A robot's track is driven by a pinion on a hardened rack, 40 x 40 mm in section. This part is the seat between the rack and the hollow beam below it, one for each 1,995 mm bed module. Three lie end to end, and the rack runs on across the joints in five segments of 1,005 mm. With y along the bed, the rack's middle lies 194 mm toward +y from the middle module's middle.

From the beam's centre line, with the beam 160 mm wide, the rack's back is at x = -98 mm and its teeth face +x. The seat's finished top is 20 mm above the beam. The rack is drilled to suit your holes.

The pinion pushes with 6.5 kN along the rack and 2.4 kN against its back. Two modules also carry a switch cam, held by two M8 screws at x = 92: 182.5 and 292.5 mm from one module's middle, 807.5 and 917.5 mm from the other's, all toward +y. All pads should be alike. Yearly quantity: 450.

The rack must lie straight across three modules, but welding a long bar to a beam bends it. So the pad is S235 flat bar, 220 mm wide, sawn to length and welded on 5 mm too thick. Its seat is milled afterwards, down to 20 mm.

The milling leaves a ridge 12 mm wide and 5 mm high along the left edge. The rack's back is pushed against it during assembly, and it takes the 2.4 kN.

Fifteen M10 threads hold the rack, 133 mm apart. As 15 x 133 = 1,995, the pitch runs on unbroken from one module to the next. Four reamed 8 mm holes are placed so that every rack segment gets two dowels. If these alone took the thrust, they would see 6,500 / (2 x 50) = 65 MPa.

All four cam threads are in every pad, so one piece fits any module.

The part in CadQuery (millimetres):

```python
"""Rack pad."""

import cadquery as cq

SIDES = (-1, 1)
WELD_STOCK = 5


def row(count, pitch):
    return [(k - (count - 1) / 2) * pitch for k in range(count)]


MODULE, BED_FAR_Y, END_PLATE = 1995, 3230, 20  # three bolted modules, each of which fits the gantry mill
BED_LENGTH = 3 * MODULE
BED_Y = BED_FAR_Y - BED_LENGTH / 2
MODULE_YS = [BED_Y + y for y in row(3, MODULE)]
PAD_THICK = 20
RACK_PAD_WIDTH = 220
RACK_BEAM_X = -168
RACK_SIDE = 40
RACK_X = -246
RACK_TAPS = [(RACK_X - RACK_BEAM_X, y) for y in row(15, MODULE / 15)]
RACK_DOWELS = [(RACK_X - RACK_BEAM_X, (RACK_TAPS[k][1] + RACK_TAPS[k + 1][1]) / 2) for k in (1, 5, 8, 12)]  # two to a segment
RACK_SHOULDER = RACK_X - RACK_BEAM_X - RACK_SIDE / 2
BUFFER_LENGTH = 195
CARRIAGE_Y = 290
STRIKER, STRIKER_Y = (60, 40, 90), 470
TRAVEL = [BED_Y - CARRIAGE_Y + s * (BED_LENGTH / 2 - END_PLATE - BUFFER_LENGTH - STRIKER_Y - STRIKER[1] / 2) for s in SIDES]
SWITCH_X, SWITCH_Y = -76, 840
CAM_YS = [SWITCH_Y + t + s * 20 for s, t in zip(SIDES, TRAVEL)]
CAM_TAPS = [(SWITCH_X - RACK_BEAM_X, y + dy - middle) for y, middle in zip(CAM_YS, MODULE_YS[::2]) for dy in row(2, 110)]


def shouldered(size, shoulder):
    """A flat bar whose top face is milled down, all but a shoulder on its left."""
    width, length, thick = size
    left = -width / 2
    return (
        cq.Workplane("XZ")
        .moveTo(left, 0)
        .lineTo(width / 2, 0)
        .lineTo(width / 2, thick)
        .lineTo(shoulder, thick)
        .lineTo(shoulder, thick + WELD_STOCK)
        .lineTo(left, thick + WELD_STOCK)
        .close()
        .extrude(length / 2, both=True)
    )


result = (
    shouldered((RACK_PAD_WIDTH, MODULE, PAD_THICK), RACK_SHOULDER)
    .copyWorkplane(cq.Workplane("XY", origin=(0, 0, PAD_THICK)))
    .pushPoints(RACK_TAPS)
    .hole(10)
    .pushPoints(RACK_DOWELS + CAM_TAPS)
    .hole(8)
)
```
